A forefinger starts each stroke of an electronic pipette with this part, which must need no more than 6 N and return by itself. Measured from its 2 mm hinge pin, down the handle and outward, the handle's front is 4.5 mm out at its middle, rounded across to a 26 mm radius and 2 mm thick, with an opening 13.6 mm wide that ends 19.6 mm down; a switch button (1.6 N, 0.9 mm of travel) has its top 7.8 mm down and 0.2 mm inward; a coil spring, 4 mm outside, 3.2 mm inside, 14 mm long and 0.69 N/mm, stands 14.5 mm down on a seat 3.2 mm inward; and a fixed ledge 2.6 mm inward stops the lower end. It is wiped with ethanol, and 2,000 are made a year.

The hinge is at the top, so the finger pulls at the lower end with the best lever. I mould a hollow ABS shell with 1.5 mm walls, 21.5 mm long and 13 mm wide, with a rounded front that stands further out at the bottom.

Its lower edge is 18.5 mm from the pin and meets the ledge after 8°. The switch plunger starts 0.35 mm off the button. Its far edge moves 9 x sin 8° = 1.25 mm, so the button is pressed by exactly its 0.9 mm and no more.

A 3 mm peg guides the spring, and a rib seats it 7 mm outward. Fitted at 10.2 mm, it pushes with 2.6 N. At full press it gives 4 N, and with the switch a finger 15.5 mm below the pin feels about 3.7 + 0.8 = 4.5 N.

Two ears with 2.2 mm holes take the pin. A tongue at the lower end rests behind the handle's wall and stops the trigger outward.

The model, in FreeCAD:

```python
"""Trigger. x runs up the handle and y outward; the hinge pin lies along z at x = 103, y = 40.5."""

import math

import FreeCAD as App
import Part
from FreeCAD import Vector

WALL = 2
FINE_DRAFT = 0.6
FRONT_N = 45
BOARD_T = 1
TRIGGER_S, TRIGGER_CREST, TRIGGER_HALF, TRIGGER_WALL = (84.5, 106), (53, 47.2), 6.5, 1.5
HINGE_S = 103
HINGE_N = 40.5
HINGE_D = 2
TRIGGER_SWING = 8
TRIGGER_SPRING_S, TRIGGER_SPRING_N, SWITCH_S, SWITCH_H, SWITCH_TRAVEL = 88.5, (37.3, 47.5), 95.2, 4.3, 0.9
PLUNGER_D = 2.4
DRIVER_N = 35


def bar(x0, x1, y0, y1, z0, z1):
    return Part.makeBox(x1 - x0, y1 - y0, z1 - z0, Vector(x0, y0, z0))


def peg(s, d, n0, n1):
    """A round of diameter d at n0 that runs along y to n1, and widens on the way by the draft."""
    length = n1 - n0
    grow = length * math.tan(math.radians(FINE_DRAFT))
    return Part.makeCone(d / 2, d / 2 + grow, length, Vector(s, n0, 0), Vector(0, 1, 0))


def rib(s0, s1, half, n0, n1):
    """A bar from n0 along y to n1 that widens on the way by the draft."""
    sections = []
    for n, grow in ((n0, 0), (n1, (n1 - n0) * math.tan(math.radians(FINE_DRAFT)))):
        a, b, h = s0 - grow, s1 + grow, half + grow
        sections.append(Part.makePolygon([Vector(a, n, -h), Vector(b, n, -h), Vector(b, n, h), Vector(a, n, h), Vector(a, n, -h)]))
    return Part.makeLoft(sections, True, True)


def d_section(s, crest, reach, width, end, flare=0):
    """A half ellipse from crest, reach long and +-width wide, with straight sides to end."""
    y = crest - reach
    curve = Part.BezierCurve()
    curve.setPoles([Vector(s, y, -width), Vector(s, y + 2 * reach, -width), Vector(s, y + 2 * reach, width), Vector(s, y, width)])
    curve.setWeight(1, 3)
    curve.setWeight(4, 3)
    sides = Part.makePolygon([Vector(s, y, width), Vector(s, end, width + flare), Vector(s, end, -width - flare), Vector(s, y, -width)])
    return Part.Wire([curve.toShape()] + sides.Edges)


def trigger_body(inset, rear):
    sections = [d_section(s, n - inset, 4.5 - inset, TRIGGER_HALF - inset - 0.15, rear, 0.15) for s, n in zip(TRIGGER_S, TRIGGER_CREST)]
    s0, s1 = TRIGGER_S[0] + inset, TRIGGER_S[1] - inset
    outline = Part.makePolygon([Vector(s0, rear, -10), Vector(s1, rear, -10), Vector(s1 - 0.2, 56, -10), Vector(s0 + 0.2, 56, -10), Vector(s0, rear, -10)])
    return Part.makeLoft(sections, True, True).common(Part.Face(outline).extrude(Vector(0, 0, 20)))


def moulded_trigger():
    gap = (HINGE_S - SWITCH_S + PLUNGER_D / 2) * math.sin(math.radians(TRIGGER_SWING)) - SWITCH_TRAVEL
    front = TRIGGER_CREST[0]
    plunger = peg(SWITCH_S, PLUNGER_D, DRIVER_N + BOARD_T + SWITCH_H + gap, front)  # presses the switch
    guide = peg(TRIGGER_SPRING_S, 3, TRIGGER_SPRING_N[1] - 3.5, front)  # guide and seat of the spring
    seat = rib(TRIGGER_S[0], TRIGGER_SPRING_S + 2.4, 0.8, TRIGGER_SPRING_N[1], front)
    inside = plunger.fuse([guide, seat]).common(trigger_body(TRIGGER_WALL / 2, HINGE_N - 1))

    trigger = trigger_body(0, HINGE_N).cut(trigger_body(TRIGGER_WALL, HINGE_N - 1))
    trigger = trigger.fuse(inside.Solids)
    ears = [Part.makeCylinder(5.2 / 2, TRIGGER_WALL - 0.15, Vector(HINGE_S, HINGE_N, side * (TRIGGER_HALF - TRIGGER_WALL + 0.05)), Vector(0, 0, side)) for side in (-1, 1)]  # ears
    stop = bar(TRIGGER_S[0] - 2.2, TRIGGER_S[0] + 0.5, HINGE_N, FRONT_N - WALL - 0.2, -3, 3)  # rests against the wall
    return trigger.fuse(ears + [stop]).removeSplitter()


trigger = moulded_trigger()
trigger = trigger.cut(Part.makeCylinder((HINGE_D + 0.2) / 2, 20, Vector(HINGE_S, HINGE_N, -10)))

result = trigger.removeSplitter()
Part.show(result)
```
